A 100 mL mixing cup needs an oil space around it for cooling. Datum: the cup's axis, z = 0 on top of the cup's bottom flange, which is 66 mm across.

- The cup is stainless 316, 46 mm outside, and rises past z = 100.
- The lid rests on your part at z = 91.
- A gearmotor hangs from the lid: 36 mm across, its axis 48 mm from the cup's at −90°, reaching down to z = 39.
- A band heater, 66 mm bore and 18 mm high, clamps round the part from z = 2.
- Hose fittings with M5 threads, 3.5 mm long, enter at 90°, z = 28, and at −150°, z = 75.

The oil runs at 2 bar and up to 250 °C, and the space must stay tight for years. There are twelve to a machine: 240 a year.

Hot oil and years of tightness call for a welded joint, so the jacket is 316 like the cup. It is turned as one sleeve, 91 mm high, and welded at the bottom flange and round the top.

The gearmotor shapes it. Its side comes within 30 mm of the axis, so above z = 38 the sleeve steps in from 66 to 58 mm across and clears the motor by 1 mm. Below the step it keeps 66 mm for the heater and the flange.

The walls are 4 mm thick for the fittings' threads. Pressure needs far less: 0.2 MPa × 29 / 4 = 1.5 MPa. The oil gap is 6 mm below and 2 mm above.

On the bare round wall the fittings would leak hot oil. An M5 thread doesn't seal by itself, and under a washer 8 mm across the round wall falls away by 29 − √(29² − 4²) = 0.3 mm. So both holes have a flat seat, spot-faced 10 mm across and 0.5 mm deep, for a thin copper washer; that leaves 3.5 mm of wall for the thread.

An 8 mm thick ring closes the top, bored 46.1 mm to centre on the cup and carry the lid. The bores narrow upward, so one tool reaches them all from below.

The model, in build123d:

```python
"""Small jacket. Heights count from a base plate under the cup, so the brief's z = 0 lies at z = 58 here."""

from math import cos, radians, sin
from typing import NamedTuple
from build123d import *

UP = (0, 0, 1)
DOWN = (0, 0, -1)
BACK = (0, 1, 0)
CUT = Mode.SUBTRACT
PITCH = {2.5: 0.45, 3: 0.5, 4: 0.7, 5: 0.8, 6: 1, 8: 1.25, 10: 1.5, 12: 1.75}  # ISO 261 coarse
CLEARANCE = {3: 3.4, 4: 4.5, 5: 5.5, 6: 6.6, 8: 9}  # ISO 273 medium
COUNTERBORE = {3: 6.5, 4: 8.2, 5: 10.2, 6: 11}
RIVET_NUTS = {4: (6, 8.7, 4.5), 5: (7, 9.8, 5.5), 6: (9, 11.2, 6.5)}  # hole, length as set, thread
CAP = "ISO4762"
BUTTON = "ISO7380"


def span(width, middle=0):
    return middle - width / 2, middle + width / 2


def row(count, pitch, middle=0):
    return [middle + (k - (count - 1) / 2) * pitch for k in range(count)]


def grid(xs, ys, zs):
    return [(x, y, z) for x in xs for y in ys for z in zs]


def polar(radius, angle, z=0):
    return radius * cos(radians(angle)), radius * sin(radians(angle)), z


def spot(place, point=(0, 0, 0)):
    return tuple(round(v, 5) for v in (place * Pos(*point)).position)


def heading(place, way):
    return tuple(round(v, 6) for v in (place * Pos(*way)).position - place.position)


def facing(point, way):
    return Plane(origin=point, z_dir=way).location


class Fix(NamedTuple):
    """A pattern of like screws. The points lie on the outer face of what is clamped, and the heads look along way."""

    d: float
    length: float
    grip: float
    way: tuple
    points: list
    sink: float = 0  # depth of the counterbore
    deep: float = 0  # depth of the tapped hole, where it isn't the usual one
    head: str = CAP
    wall: float = 0  # thickness of a tube or sheet that is too thin to tap, and takes rivet nuts

    def at(self, *places):
        return self._replace(way=heading(places[0], self.way), points=[spot(place, p) for place in places for p in self.points])

    def inside(self, place):
        return self.at(place.inverse())

    def under(self, depth):
        return [tuple(Vector(p) - Vector(self.way) * depth) for p in self.points]

    @property
    def thread_depth(self):
        return self.deep or round(self.sink + self.length - self.grip + 2 * PITCH[self.d] + 1)

    def clear(self, play=0):
        drill(CLEARANCE[round(self.d)] + play, self.points, self.way, self.grip)
        if self.sink:
            drill(COUNTERBORE[round(self.d)], self.points, self.way, self.sink)

    def tap(self):
        drill(RIVET_NUTS[self.d][0] if self.wall else self.d, self.under(self.grip), self.way, self.wall or self.thread_depth)

    def threads(self):
        return [thread(self.d, a, b) for a, b in zip(self.under(self.grip), self.under(self.grip + self.thread_depth))]


def thread(d, start, end, male=False, pitch=0):
    return {"male": male, "d": d, "pitch": pitch or PITCH[d], "from": list(start), "to": list(end)}


class Motor(NamedTuple):
    """A bought motor: its face lies on z = 0 and its shaft, with a flat toward +x, points up."""

    side: float
    length: float
    pilot: float
    shaft: float
    reach: float
    holes: list
    gearbox: tuple = ()  # across, long


def motor_fix(motor, d, length, grip, sink=0):
    return Fix(d, length, grip, UP, [(x, y, grip) for x, y, _ in motor.holes], sink)


class Vessel(NamedTuple):
    """Heights count from the top of the base plate; the lid's side lobe points to -y."""

    name: str
    bore: float
    rim: float
    jacket: float
    collar: float
    module: float
    teeth: tuple  # ring, pinion
    lid: tuple  # radii: round the cup, lobe, waist
    thick: tuple  # lid base, cap, gears
    motor: tuple  # across, long
    screws: tuple
    disc: float
    mouth: float
    rod: float  # scraper
    shaft: float  # of its motor
    bearing: tuple  # round the ring gear's skirt: bore, outside, high

    @property
    def offset(self):
        return self.module * sum(self.teeth) / 2

    @property
    def level(self):
        """Of the lid base's top, on which the gears run."""
        return self.rim + self.bearing[2] - 4

    @property
    def seat(self):
        return self.level - self.thick[0]

    @property
    def cup(self):
        return self.bore + 2 * CUP_WALL

    @property
    def gearmotor(self):
        return Motor(*self.motor, self.shaft + 10, self.shaft, self.thick[0] + self.thick[2], grid(span(self.motor[0] - 9), [0], [0]))

    @property
    def gearmotor_fix(self):
        return motor_fix(self.gearmotor, 3, 10, self.thick[0], self.thick[0] - 5)

    @property
    def cap_fix(self):
        return Fix(3, 20, self.thick[0], DOWN, grid(span(2 * self.screws[0]), [self.screws[1]], [self.seat]), deep=7)

    @property
    def ear_fix(self):
        return Fix(4, 20, self.thick[1], UP, [polar(self.lid[0] + 1, a, self.level + self.thick[1]) for a in LID_EARS], deep=self.thick[0])

    @property
    def lock(self):
        """Where the thumb screw's dog enters the cup's wall, and its way."""
        return polar(self.cup / 2, LID_LOCK, self.seat + 4), polar(1, LID_LOCK)

    @property
    def scraper_r(self):
        return (self.bore - self.rod) / 2 - SCRAPER_GAP

    @property
    def blade_fix(self):
        return Fix(3, 6, BLADE_T, BACK, grid([self.scraper_r], [self.rod / 2 + BLADE_T], row(3, (self.rim - SCRAPER_LOW - 24) / 2, (self.rim + SCRAPER_LOW - 10) / 2)), deep=self.rod, head=BUTTON)

    @property
    def nipples(self):
        return [(polar(self.jacket / 2, 90, 86), polar(1, 90)), (polar(self.collar / 2, -150, self.seat - 16), polar(1, -150))]


SMALL = Vessel("Small", 40, 161, 66, 58, 1, (60, 36), (38, 25, 30), (15, 9, 6), (36, 52), (21, -33), 24, 22, 7, 6, (55, 68, 7))  # 100 mL
LID_EARS = (50, 130)
LID_LOCK = -15
CUP_WALL = 3
CUP_FLOOR = 58
JACKET_STEP = 96
SCRAPER_LOW, SCRAPER_GAP, BLADE_T = 62, 0.5, 2


def turned(*profile, mode=Mode.ADD):
    """A body of revolution about z, from (diameter, z) corners."""
    with BuildSketch(Plane.XZ) as half:
        Polygon(*[(d / 2, z) for d, z in profile], align=None)
    revolve(half.sketch, Axis.Z, mode=mode)


def stub(d, points, way, length, mode=Mode.ADD):
    with Locations(*[facing(p, way) for p in points]):
        Cylinder(d / 2, length, align=(Align.CENTER, Align.CENTER, Align.MIN), mode=mode)


def drill(d, points, way, depth):
    """Holes whose mouths look along way."""
    stub(d, points, tuple(-v for v in way), depth, CUT)


v = SMALL

with BuildPart() as jacket:
    turned((v.jacket - 8, CUP_FLOOR), (v.jacket, CUP_FLOOR), (v.jacket, JACKET_STEP), (v.collar, JACKET_STEP), (v.collar, v.seat), (v.cup + 0.1, v.seat), (v.cup + 0.1, v.seat - 8),
           (v.collar - 8, v.seat - 8), (v.collar - 8, JACKET_STEP - 4), (v.jacket - 8, JACKET_STEP - 4))
    for point, way in v.nipples:
        drill(10, [point], way, 0.5)  # flat seat for the fitting's copper washer
        drill(5, [point], way, 6)

result = jacket.part
```
